- Job: ties a fire nozzle to its swivel nut. The nut must turn freely while the nozzle stands still.
- Datum: the seat of the 3 mm hose gasket, which this part presses against the outlet; distances run along the jet.
- The anodised aluminium nut has an inward lip, 68.3 mm in bore, from 4 to 9. Upstream of the lip it is 79 mm wide inside, back to -4; from there to its mouth at -25 runs its 2.5 inch NH hose thread, which leaves a bore of 73.9.
- The aluminium nozzle body begins at 10 and has an M68 × 1.5 internal thread up to 19.
- In the body lies a loose disc, 66.2 mm across, with its near face at 21. This part must hold it there.
- The water passage beyond is 60 mm.
- Load: 12 bar over the 78 mm gasket, 5.7 kN, tries to pull the joint apart.
- Fitted through the nut, with a face spanner. Foam, dirty water.
- 60 a year.

One threaded ring does three jobs: its flange pulls on the nut's lip, its thread holds the body, and its nose clamps the disc.

- **Flange:** 73.8 across, to pass the nut's hose thread, and 4 thick. It bears on about 610 mm² of lip, so 5.7 kN gives 9 MPa. The lip is 5 thick and has 6 between flange and body, so the nut keeps 1 of play and turns freely.
- **Thread:** M68 × 1.5, engaged over 8. At its root 3.1 of wall remains above the 60 bore, again about 9 MPa. Dry, this thread would neither seal nor lock: water at 12 bar gets past the disc's metal faces into it, and tightening the nut on the outlet drags the ring the way it unscrews. So the ring is screwed in with medium-strength anaerobic thread sealant all round, on degreased threads, and the sealant cures before the nozzle sees pressure. The sealant goes on the body's thread only, so that the surplus is pushed toward the disc; on the ring's it would be wiped into the nut's lip, which clears that thread by only 0.15, and could glue the nut fast. The ring's thread gets the sealant's activator, as stainless is slow to cure it.
- **Nose:** 65.5 across, it passes beyond the thread and reaches the disc at 21.
- **Bore:** 60, the same as the passage beyond the disc.
- **Spanner:** two notches of 6 mm, 3 deep, in the front face.

Stainless 304 resists foam and dirty water. It is turned from tube, which saves boring out most of a solid bar.

The model, in FreeCAD:

```python
"""Nozzle tail. It is screwed into the body through the nut, and holds the disc, here called spider, there.

Anaerobic sealant, put on the body's thread, seals and locks it.
z runs along the jet, and the gasket's seat lies on z = 82.
"""

import FreeCAD as App
import Part
from FreeCAD import Vector

SIDES = (1, -1)
SPIDER_AT = 103
TAIL_AT = 82
TAIL_FLANGE = (73.8, 4)
TAIL_THREAD = (68, 1.5)
NOZZLE_BORE = 60
SPIDER_D = 66.2


def turned(*points):
    """Half the section of a round piece, through corners (diameter, z)."""
    corners = [Vector(d / 2, 0, z) for d, z in points]
    return Part.Face(Part.makePolygon(corners + corners[:1]))


def rod(d, z0, z1, place=(0, 0)):
    return Part.makeCylinder(d / 2, z1 - z0, Vector(*place, z0))


def pair(spacing, about=(0, 0)):
    return [(about[0] + s * spacing / 2, about[1]) for s in SIDES]


TAIL_NOTCHES = pair(NOZZLE_BORE - 1)

(flange, thick), d = TAIL_FLANGE, TAIL_THREAD[0]
section = turned(
    (NOZZLE_BORE, TAIL_AT),
    (flange - 2 * 0.3, TAIL_AT), (flange, TAIL_AT + 0.3),  # chamfer 0.3
    (flange, TAIL_AT + thick), (d, TAIL_AT + thick),
    (d, SPIDER_AT - 2 - 1), (d - 2 * 1, SPIDER_AT - 2),  # chamfer 1
    (SPIDER_D - 0.7, SPIDER_AT - 2),
    (SPIDER_D - 0.7, SPIDER_AT), (NOZZLE_BORE, SPIDER_AT))
tail = section.revolve(Vector(0, 0, 0), Vector(0, 0, 1), 360)
tail = tail.cut([rod(6, TAIL_AT, TAIL_AT + 3, p) for p in TAIL_NOTCHES])  # for a face spanner

result = tail.removeSplitter()
Part.show(result)
```
